Please design the moulding that finishes the right-hand edge of a chest's bottom board and covers the joint between board and feet.

Take the board's lower right edge as datum. The board is plywood, 18 mm thick, and its edge is 422 mm long from front corner to rear. The feet's side pieces are 20 mm thick; they reach from 5 mm outside the datum to 15 mm inside it, and their tops lie 16 mm below it. Square blocks inside the feet start 15 mm in and carry the chest, so your part need not bear weight. At the front corner it meets a moulding of the same profile at a right angle; at the rear it ends flush with the case.

It is seen from the side, in a red-brown gloss, in a heated room. We need 300 a year.

The part has to hide a plywood edge and fill the 16 mm between board and feet, so one section does both. It is an L: the upright covers the board's full 18 mm edge, and a 16 mm high foot reaches 15 mm under the board, as far as the blocks allow. That gives two long glue faces at right angles, so the joint does not hang on the mitre.

The underside is 28 mm wide, from 13 mm outside the edge to 15 inside, and so covers the whole top of the 20 mm foot pieces. From there the face steps back through two small curves to 4 mm at the top, level with the board.

Mahogany suits the stain and can be moulded in lengths, because the section never changes. The saw then cuts a 45 degree mitre at the front and a square end at the rear. It is lacquered, with the glue faces left bare.

CAD program (CadQuery, mm):

```python
"""Base right. x runs back from the board's front corner and y inward from its edge; z = 0 is the underside, 16 mm below the datum."""

from math import radians, tan
import cadquery as cq

DEPTH = 416
PANEL = 18
BASE_H = 34
LEDGE = 6  # the bottom board stands forward of the chest's sides
WING_T = 20
WING_OUT = 5
TUCK = WING_T - WING_OUT  # the base moulding reaches under the bottom


def base_section():
    seat = BASE_H - PANEL
    return (
        cq.Workplane("YZ")
        .moveTo(-4, 31)
        .lineTo(-4, BASE_H)
        .lineTo(0, BASE_H)
        .lineTo(0, seat)
        .lineTo(TUCK, seat)
        .lineTo(TUCK, 0)
        .lineTo(-13, 0)
        .lineTo(-13, 16)
        .radiusArc((-10, 19), 3)
        .lineTo(-10, 22)
        .radiusArc((-4, 31), -10)
        .close()
    )


section = base_section()
length = DEPTH + LEDGE
start = 45
end = 0

# plan outline with the mitred ends, wider than the moulding
reach = 2 * WING_T
plan = (
    cq.Workplane("XY")
    .polyline([
        (-reach * tan(radians(start)), -reach),
        (length - reach * tan(radians(end)), -reach),
        (length + reach * tan(radians(end)), reach),
        (reach * tan(radians(start)), reach),
    ])
    .close()
    .extrude(2 * BASE_H, both=True)
)

result = section.extrude(length + 50, both=True).intersect(plan)
```
